Two of these carry a wheelchair's moulded footplate and tie its front wheel mounts together.
- Datum: the chair's centreline, and the footplate's flat underside, 110 mm above the floor.
- Upright steel plates on both sides hold the ends; their inner faces are 176 mm from the centreline.
- The footplate rests on top. It takes 3.9 mm screws from below, 120 mm to each side of the centreline.
- Load: a 115 kg person standing on the front edge puts 1.75 kN on the middle of one tube. The wheels outside the plates add a bending moment of 30 N m.
- Leave at least 60 mm above the floor.
- The ends are welded shut before the frame is baked.
- Needed: 200 a year.

S355 box tube, 25 × 25 × 2 mm, sawn square at 352 mm to fit between the plates. A square section gives the footplate a flat seat and leaves 85 mm to the floor.

As a beam held only at its ends it sees 1,750 × 352 / 4 = 154 N m, plus 30 from the wheels. Over 1,190 mm³ that makes about 155 MPa, so the tube can take a person standing where only feet should rest.

Two 4.5 mm holes go through both walls, 120 mm from the middle. The screws pass right through the tube into the footplate, so the tube needs no threads. The same holes vent it while the coating is baked.

CAD program (CadQuery, mm):

```python
"""Foot tube. The origin is on the tube's axis at its left end, 176 mm from the chair's centreline and 12.5 mm under the footplate's underside;
x points forward, y up, and z along the tube to the chair's right."""

import cadquery as cq

CLEAR = {2.9: 3.4, 3: 3.4, 3.5: 4, 3.9: 4.5, 4: 4.5, 5: 5.5, 6: 6.6, 8: 9}
CHEEK_X = 176
FOOT_TUBE = (25, 25, 2)
FOOT_SCREW_X = 120


def box_tube(section, length):
    """Box tube along z."""
    w, h, wall = section
    bore = (
        cq.Workplane("XY")
        .rect(w - 2 * wall, h - 2 * wall)
        .extrude(length)
        .edges("|Z")
        .fillet(wall)
    )
    return cq.Workplane("XY").rect(w, h).extrude(length).edges("|Z").fillet(2 * wall).cut(bore)


screw_holes = (
    cq.Workplane("XZ")
    .pushPoints([(0, CHEEK_X + s * FOOT_SCREW_X) for s in (-1, 1)])
    .circle(CLEAR[3.9] / 2)
    .extrude(20, both=True)
)

result = box_tube(FOOT_TUBE, 2 * CHEEK_X).cut(screw_holes)
```
